- Datum: the stator's rear face, z away from it. The cap closes the rear of a stepper motor and carries its rear bearing.
- Stator: bore Ø35, 57 mm square with corners cut back 9.3 mm; rotor gap 0.1 mm. The rotor ends at z = −2.75.
- Bearing: Ø28, z −0.5 to 6.5, free to slide. Behind it come a shim Ø27.85 × 0.5 and a wave washer Ø26, 1.0 mm high when fitted, pressing with 55 N. After 0.1 mm more travel the shim must meet a solid stop. The front ring, a threaded ring that bears on the motor's front bearing, sets this travel: it is turned in until the shim is solid, then backed off by 0.1 mm.
- Shaft: Ø15 to z = 7.3, then Ø12 out through the cap.
- Four M3 screws, 51 × 32 mm apart, come from the front, end at z = 8.5 and pull 1.3 kN each.
- Winding frame and board: up to z = 7.8, Ø37.2 to 51.5 mm across flats, plus a 0.25 mm film.
- A rubber grommet with a neck 9.5 mm wide at the stator, 8.1 mm deep along z and narrowing 2° a side, sits in the middle of one side, against the stator, and needs 0.5 mm squeeze a side.
- 42 N radial; 20,000 yearly.

Three depths in one bore do most of the work. The bearing seat, Ø28.01, ends in a shoulder at 7.1 mm, 0.1 mm behind the shim, which is the solid stop. A Ø26.4 recess goes on to 8.0 mm and gives the wave washer its fitted height. A Ø13 hole then clears the shaft by 0.5 mm.

A380 die casting forms the walls, the winding room and the grommet's notch without machining. The seat and a Ø34.97 spigot are turned in one chucking, so the bearing follows the stator's bore.

The room is 8.6 mm deep, which leaves 0.55 mm between the highest frame parts and the film, and a 1.9 mm floor. The cap is 10.5 mm deep. Its M3 threads run right through, so the screws hold over 8.5 mm, nearly three diameters of aluminium. The notch is 8.5 mm wide and open toward the stator, so the grommet slides in and the stator shuts it in.

The model, in CadQuery:

```python
"""Rear cap."""

from math import cos, radians, tan
import cadquery as cq

FRAME = 57
BODY_LENGTH = 65
LOBE = 38.4  # width of each side between the corner reliefs
LOBE_R = 2
RELIEF_R = 4.5
OUTER_DRAFT = 1
INNER_DRAFT = 2
CAST_STOCK = 0.4  # on turned faces
CAST_FILLET = 1
LEAD_IN = 0.3
TIE_PITCH = (51, 32)
TIE_D = 3
TIE_HOLE = 3.4
STACK = 43.5
FRONT_CAP = 11
STACK_END_AT = FRONT_CAP + STACK
STACK_MIDDLE_AT = FRONT_CAP + STACK / 2
REAR_CAP = BODY_LENGTH - STACK_END_AT
POLES = 8
POLE_ANGLE = 360 / POLES
STATOR_BORE = 35
SLOT_FLOOR = 24.3  # from the axis, along the pole
ROOM_FLATS = 52.8
ROOM_R = 2
REAR_ROOM_DEPTH = 8.6
SPIGOT_D = STATOR_BORE - 0.03
SPIGOT_LENGTH = 1.5
SPIGOT_CLEAR = 0.3  # the boss's shoulder stays off the stator teeth
BOSS_D = 36
REAR_HOLE = 13
REAR_MOUTH_D, REAR_MOUTH_DEPTH = 14, 0.8
BEARING_D = 28
BEARING_WIDTH = 7
SEAT_D = BEARING_D + 0.01  # H7, the outer rings slide
SHIM_THICKNESS = 0.5
WAVE_FITTED = 1
WAVE_RECESS_D = 26.4
END_PLAY = 0.1  # a push beyond the preload seats the shim on a shoulder; the front ring is turned in solid and backed off by this
SHOULDER_SPAN = 42.5
SHOULDERS_AT = (STACK_MIDDLE_AT - SHOULDER_SPAN / 2, STACK_MIDDLE_AT + SHOULDER_SPAN / 2)
BEARINGS_AT = (SHOULDERS_AT[0] - BEARING_WIDTH, SHOULDERS_AT[1])
SHIM_AT = BEARINGS_AT[1] + BEARING_WIDTH
WAVE_AT = SHIM_AT + SHIM_THICKNESS
REAR_SEAT_DEPTH = WAVE_AT + END_PLAY - STACK_END_AT
WAVE_RECESS_DEPTH = WAVE_AT + WAVE_FITTED - STACK_END_AT
NOTCH_WIDTH, NOTCH_DEPTH = 8.5, 8.1


def slope(degrees):
    return tan(radians(degrees))


def half_section(points):
    """A closed profile of (radius, z), ready to revolve."""
    return cq.Workplane("XZ").polyline(points).close()


def octagon(flats, corner_r):
    corner = flats / 2 / cos(radians(POLE_ANGLE / 2))
    return cq.Sketch().regularPolygon(corner, POLES, POLE_ANGLE / 2).vertices().fillet(corner_r)


def frame_outline():
    """The square with relieved corners that the stack and both caps share."""
    inner = LOBE / 2 + 1
    return (
        cq.Sketch()
        .rect(FRAME, LOBE)
        .rect(LOBE, FRAME)
        .clean()
        .vertices(cq.selectors.BoxSelector((-inner, -inner, -1), (inner, inner, 1)))
        .fillet(RELIEF_R)
        .reset()
        .vertices(">X or <X or >Y or <Y")
        .fillet(LOBE_R)
        .reset()
    )


def cap_body(parting, end):
    """The frame's outline, drafted from a cap's parting to its other end."""
    return (
        cq.Workplane("XY", origin=(0, 0, parting))
        .placeSketch(frame_outline())
        .extrude(end - parting, taper=OUTER_DRAFT)
    )


def boss_outline(face, length, way):
    """A cap's bearing boss, from its end to a length behind the stack face at z = face; the cap lies the given way from there."""
    tip, foot = face - way * SPIGOT_LENGTH, face + way * length
    return half_section([(0, tip), (BOSS_D / 2, tip), (BOSS_D / 2 + abs(foot - tip) * slope(INNER_DRAFT), foot), (0, foot)])


def cap_room(face, depth, way):
    """The ring-shaped room for the end turns, between a cap's wall and its bearing boss."""
    return (
        cq.Workplane("XY", origin=(0, 0, face - way * CAST_STOCK))
        .placeSketch(octagon(ROOM_FLATS, ROOM_R))
        .extrude(way * (depth + CAST_STOCK), taper=INNER_DRAFT)
        .cut(boss_outline(face, depth, way).revolve())
        .faces(">Z" if way > 0 else "<Z")
        .edges()
        .fillet(CAST_FILLET)
    )


def spigot_cut(face, way):
    """What the lathe takes off a cap's stack side: rim face, centring spigot and the seat's lead-in."""
    tip, clear, spigot, seat = face - way * SPIGOT_LENGTH, face + way * SPIGOT_CLEAR, SPIGOT_D / 2, SEAT_D / 2
    return half_section([
        (0, tip - way), (0, tip + way * LEAD_IN), (seat, tip + way * LEAD_IN), (seat + LEAD_IN, tip),
        (spigot - LEAD_IN, tip), (spigot, tip + way * LEAD_IN), (spigot, clear), (BOSS_D / 2 + 1, clear),
        (BOSS_D / 2 + 1, face), (FRAME, face), (FRAME, tip - way)])


def notch_outline(lead=0):
    """The grommet's notch seen along Y: it opens to the stack at z = 0, or lead before it."""
    side, taper = NOTCH_WIDTH / 2, slope(INNER_DRAFT)
    points = [(-side - lead * taper, -lead), (side + lead * taper, -lead),
              (side - NOTCH_DEPTH * taper, NOTCH_DEPTH), (NOTCH_DEPTH * taper - side, NOTCH_DEPTH)]
    return cq.Sketch().polygon(points + points[:1]).vertices(">Y").fillet(CAST_FILLET)


def rear_cap_outside():
    mouth = half_section([
        (0, REAR_CAP - REAR_MOUTH_DEPTH), (REAR_MOUTH_D / 2 - REAR_MOUTH_DEPTH, REAR_CAP - REAR_MOUTH_DEPTH),
        (REAR_MOUTH_D / 2, REAR_CAP), (0, REAR_CAP)]).revolve()
    return cap_body(-CAST_STOCK, REAR_CAP).faces(">Z").edges().fillet(CAST_FILLET / 2).cut(mouth)


def rear_cap_casting():
    """The rear cap as it leaves the die; z = 0 is its face on the stack, and the parting is the rim."""
    notch = (
        cq.Workplane("XZ", origin=(0, FRAME / 2 + 1, 0))
        .placeSketch(notch_outline(lead=1))
        .extrude(FRAME / 2 + 1 - SLOT_FLOOR)
    )
    # Cored seat and shaft hole
    seat, hole, tip, floor = SEAT_D / 2 - CAST_STOCK, REAR_HOLE / 2 - CAST_STOCK, -SPIGOT_LENGTH, WAVE_RECESS_DEPTH - CAST_STOCK
    recess, shoulder = WAVE_RECESS_D / 2 - CAST_STOCK, REAR_SEAT_DEPTH - CAST_STOCK
    core = half_section([
        (0, tip), (seat, tip), (seat - (shoulder - tip) * slope(INNER_DRAFT), shoulder), (recess, floor), (hole, floor),
        (hole - (REAR_CAP - floor) * slope(INNER_DRAFT), REAR_CAP), (0, REAR_CAP)]).revolve()
    return (
        rear_cap_outside()
        .cut(cap_room(0, REAR_ROOM_DEPTH, 1))
        .union(boss_outline(0, -CAST_STOCK, 1).revolve())
        .cut(notch)
        .cut(core)
        .edges("%CIRCLE")
        .filter(lambda e: abs(e.Center().z - floor) < 0.01 and abs(e.radius() - recess) < 0.01)
        .fillet(CAST_FILLET)
    )


seat, recess, hole = SEAT_D / 2, WAVE_RECESS_D / 2, REAR_HOLE / 2
cap = rear_cap_casting().cut(spigot_cut(0, 1).revolve())
# Bearing seat, stop shoulder, the wave washer's recess and the shaft's hole
cap = cap.cut(half_section([
    (0, -SPIGOT_LENGTH), (seat, -SPIGOT_LENGTH), (seat, REAR_SEAT_DEPTH), (recess, REAR_SEAT_DEPTH), (recess, WAVE_RECESS_DEPTH),
    (hole + LEAD_IN, WAVE_RECESS_DEPTH), (hole, WAVE_RECESS_DEPTH + LEAD_IN), (hole, REAR_CAP), (0, REAR_CAP)]).revolve())
# Tapped M3
cap = (
    cap.copyWorkplane(cq.Workplane(cq.Plane((0, 0, 0), (1, 0, 0), (0, 0, -1))))
    .rarray(*TIE_PITCH, 2, 2)
    .cskHole(TIE_D, TIE_HOLE, 90, REAR_CAP)
)

result = cap
```
